- One of two crossing halves of small pliers that dent thin tube; 3,000 a year. The other half has the same jaw, handle and loads.
- Datum: pivot axis, x rearward, y toward this half's handle. The edges meet on y = 0, 16 mm ahead, at least 14 mm long.
- It encloses the other half's 3.27 mm web, which swings 15° and stops against it at x = 8.4. The other handle, just under 9 mm thick, must first pass through.
- Pivot pin: 2.99 mm, with flush 90° heads 4.4 mm wide, 8 mm overall.
- Stop screw: M3 × 0.5, along y at x = 13. Its nut's 4.6 mm collar seats at y = 6.4.
- A spring strip lies on the handle's inner face, which runs from (10, 0.7) at 18°. Its 1.4 mm pin enters 2.6 mm deep, 36 mm along.
- A soft PVC grip is moulded over the handle from x = 28 rearward.
- Hand load: 200 N at x = 75.
- Only one heat treatment is possible.

The two halves share a jaw and handle, so one forging die can serve 6,000 blanks a year. I drop forge 42CrMo4, mill the head, and saw and broach a 3.3 mm slot through it. That gives the web 0.03 mm of play between two 2.35 mm cheeks. The box is spread hot to 9.3 mm to admit the other handle, and pressed shut before hardening.

The worst section is at the stop screw. Beside the hole 5 mm of the 8 mm width is left, 4.7 mm deep: 200 × 62/(5 × 4.7²/6) = 670 MPa. Hence 48 HRC right through, at some cost to the edge's life. The nut's seat is a 5 mm spot face, sunk until the whole collar bears on the sloping shank.

The jaw flares from 8 mm to a 16.5 mm edge. The edge is a 70° wedge with a 0.2 mm land, to dent tube without splitting it.

The part in build123d (millimetres):

```python
"""Outer member."""

from functools import cache
from math import degrees, radians, sqrt, tan
from build123d import *

OPEN = 15  # degrees between the members, at rest
BOX_W, BOX_T, FACED_TO = 12.5, 8, 16
CHEEK_FRONT_R, TONGUE_FRONT = 8.8, 9.3
CHEEK_REAR_R, CHEEK_REAR_Y = 9.7, 1.2
CROTCH_R = 1  # a cutter's radius
GUSSET_R = 8  # where the tongue joins its shank
SLOT_H = 3.3
SLOT_END = 8.4  # the tongue meets the rear end of the slot, which stops the opening
SLOT_SKEW, SLOT_FRONT, SLOT_REAR = 30, 10.3, 9  # the tongue's slanting way through the box
PIVOT_D = 3
SINK_D = 4.4
EDGE_BREAK = 0.3
REACH, EDGE_L = 16.5, 16.5
CROWN, NOSE_R = 10, 0.5  # the front falls back from the edge
BEVEL = 40
FACET, FACET_W = 30, 0.4  # a small outer bevel backs the edge, which is a wedge of 70 degrees
LAND = 0.2  # the edge dents a tube without splitting it
THROAT_Y, THROAT_R = 3.1, 2.8
FLARE_X, FLARE_R = 10, 5
JAW_SLOPE, JAW_CHAMFER = 10, 1.7
CROTCH, SPLAY = (10, 0.7), 18
STRAIGHT, BOW_R = 45, 74
WAIST_X, WAIST_R, WAIST_TURN = 6, 40, 30
SEAT_TO, SEAT_R = 39, 3  # end of the flat under the leaf
OVAL = [(0, 0), (0.05, 0.9), (0.03, 1.15), (0.85, 1.15), (0.95, 0.85), (1, 0)]  # half section, drafted on both sides
LAST_ROW, ROW_STEP = 93.5, 8
TANG = [(-2.4, 10, 6.4), (-1.8, 5.9, 4.6), (-1.4, 4.6, 4.3), (-1.2, 4.6, 4.3),
        (-1.1, 4.8, 4.3), (-0.6, 5, 4.3), (-0.1, 5, 4.1), (0.1, 4.9, 4), (0.1, 4.9, 4),  # under the grip
        (0.2, 4.8, 4), (0.3, 4.7, 3.9), (0.4, 4.5, 3.7), (0.6, 4.2, 3.4)]  # under the grip
GRIP = [(-7, 5.7, 6.5, 2.6), (-4.5, 5.7, 6.2, 1.6), (-2.7, 5.9, 5.8, 0.6), (-2.2, 6.1, 5.5), (-1.6, 6.4, 5.5), (-1.4, 6.4, 5.5),
        (-1.4, 6.4, 5.5), (-1.3, 6.3, 5.5), (-1.2, 6.2, 5.4), (-1.1, 6, 5.2), (-0.9, 5.7, 4.9)]
KINK_AT = 30
LEAF_HOLE_AT = 6
PIN_D = 1.4
PIN_HOLE = 3.2
THREAD_D = 3
SCREW_X = 13
SPOT_D, SPOT_Y = 5, 6.4  # full seat for the nut's collar, sunk in the shank
COLLAR_L = 2.3
HALF_W = BOX_W / 2
FACET_X = -REACH + FACET_W * tan(radians(CROWN))
LAND_X = FACET_X + FACET_W * tan(radians(FACET))
JAW_KNEE = EDGE_L / 2 - (HALF_W - JAW_CHAMFER) * tan(radians(JAW_SLOPE))
JAW_END = [(0, EDGE_L / 2), (JAW_CHAMFER - HALF_W, JAW_KNEE), (-HALF_W, JAW_KNEE - JAW_CHAMFER)]
SHANK = Pos(*CROTCH) * Rot(Z=SPLAY)
LEAF_SEAT = SHANK * Pos(KINK_AT + LEAF_HOLE_AT, 0)


def on_shank(along, out=0):
    return tuple((SHANK * Pos(along, out)).position)[:2]


def station(along):
    """The plane across the handle, that far from the crotch; its X points outward."""
    bow = degrees(max(along - STRAIGHT, 0) / BOW_R)
    return Plane(SHANK * Pos(min(along, STRAIGHT), -BOW_R) * Rot(Z=-bow) * Pos(0, BOW_R) * Plane.YZ.location)


@cache
def handle(grip):
    """An oval bar with a round end: the forged tang, or the outside of its grip."""
    rows = GRIP if grip else TANG
    with BuildPart() as bar:
        for row, (inner, outer, height, *fall) in enumerate(rows, 1 - len(rows)):
            with BuildSketch(station(LAST_ROW + row * ROW_STEP)) as oval:
                with BuildLine():
                    for side in (1, -1):
                        Bezier(*[(inner + u * (outer - inner), side * v * (height - sum(fall) * (1 - u))) for u, v in OVAL])
                make_face()
        loft()
        end = station(LAST_ROW)
        revolve(split(oval.sketch, Plane.XY), Axis(end.origin, end.x_dir), 180)
    return bar.part


@cache
def outline(tongue, crotch_r=CROTCH_R):
    """The milled outline of jaw, joint and shank, closed wide of the forged handle."""
    nose = (-REACH + HALF_W * tan(radians(CROWN)), -HALF_W)
    hook = (LAND_X + LAND + THROAT_Y * tan(radians(BEVEL)), -THROAT_Y)
    corner = (-sqrt(CHEEK_FRONT_R**2 - HALF_W**2), HALF_W)
    front = -TONGUE_FRONT if tongue else -CHEEK_FRONT_R
    with BuildSketch() as plan:
        with BuildLine():
            FilletPolyline((0, -HALF_W), nose, (FACET_X, -FACET_W), radius=NOSE_R)
            Polyline((FACET_X, -FACET_W), (LAND_X, 0), (LAND_X + LAND, 0))
            FilletPolyline((LAND_X + LAND, 0), hook, (front, -THROAT_Y), (front, 0), radius=THROAT_R)
            TangentArc((front, 0), corner, tangent=(0, 1))
            Line(corner, (WAIST_X, HALF_W))
            waist = JernArc((WAIST_X, HALF_W), (1, 0), WAIST_R, WAIST_TURN)
            seat = JernArc(on_shank(SEAT_TO), SHANK.x_axis.direction, SEAT_R, -90)
            Polyline(waist @ 1, (waist @ 1) + (0, 30), (120, 40), (120, 0), seat @ 1)
            Polyline(seat @ 0, on_shank(-HALF_W), (0, -HALF_W))
        make_face()
        # Rear end of the joint: the tongue's flat stop face, or the cheeks' arc
        with BuildSketch(mode=Mode.PRIVATE) as rear:
            with Locations((0, -HALF_W)):
                Rectangle(BOX_W, HALF_W + 2, align=Align.MIN)
            if tongue:
                split(bisect_by=Plane(Rot(Z=-OPEN) * Plane.YZ.offset(SLOT_END).location), keep=Keep.BOTTOM)
            else:
                with Locations((0, CHEEK_REAR_Y)):
                    Circle(CHEEK_REAR_R, mode=Mode.INTERSECT)
        add(rear.sketch)
        fillet(plan.vertices().sort_by_distance(CROTCH)[0], GUSSET_R if tongue else crotch_r)
    return plan.sketch


@cache
def member(tongue):
    """Jaw, solid joint and handle."""
    with BuildPart() as part:
        add(handle(grip=False))
        with Locations((CROTCH[0], 0)):
            Box(2 * REACH, 2 * BOX_W, EDGE_L, align=(Align.MAX, Align.CENTER, Align.CENTER))
        extrude(outline(tongue), EDGE_L, both=True, mode=Mode.INTERSECT)
        # Faces of the joint, which flare out to the length of the edge
        with BuildSketch(Plane.XZ):
            with Locations([((FACED_TO - FLARE_X) / 2, side * (BOX_T / 2 + FLARE_R)) for side in (1, -1)]):
                SlotCenterToCenter(FACED_TO + FLARE_X, 2 * FLARE_R)
        extrude(amount=BOX_W, both=True, mode=Mode.SUBTRACT)
        # Two facets at each end of the jaw
        with BuildSketch(Plane.YZ):
            Polygon(*JAW_END, (-HALF_W, EDGE_L / 2), align=None)
            mirror(about=Plane.XZ)
        extrude(amount=-REACH, mode=Mode.SUBTRACT)
        with Locations(LEAF_SEAT * Rot(X=90)):
            Hole(PIN_D / 2, PIN_HOLE)
    return part.part


@cache
def slot_plan():
    with BuildSketch() as plan:
        Rectangle(2 * SLOT_END, 2 * BOX_W)
        with Locations(Rot(Z=SLOT_SKEW) * Pos((SLOT_REAR - SLOT_FRONT) / 2, 0)):
            Rectangle(SLOT_FRONT + SLOT_REAR, 2 * BOX_W)
    return plan.sketch


with BuildPart() as part:
    add(member(tongue=False))
    extrude(slot_plan(), SLOT_H / 2, both=True, mode=Mode.SUBTRACT)
    with Locations(Pos(Z=BOX_T / 2), Rot(X=180) * Pos(Z=BOX_T / 2)):
        CounterSinkHole(PIVOT_D / 2, SINK_D / 2, BOX_T / 2, 90)
    # Tapped hole for the stop screw, spot faced for its nut
    with Locations(Pos(SCREW_X, SPOT_Y + COLLAR_L) * Rot(X=-90)):
        CounterBoreHole(THREAD_D / 2, SPOT_D / 2, COLLAR_L, BOX_W)
    # Broken edge along each cheek
    with BuildSketch(Plane.YZ):
        with Locations([(-HALF_W, side * BOX_T / 2) for side in (1, -1)]):
            RegularPolygon(EDGE_BREAK, 4)
    extrude(amount=FLARE_X, both=True, mode=Mode.SUBTRACT)

result = part.part
```
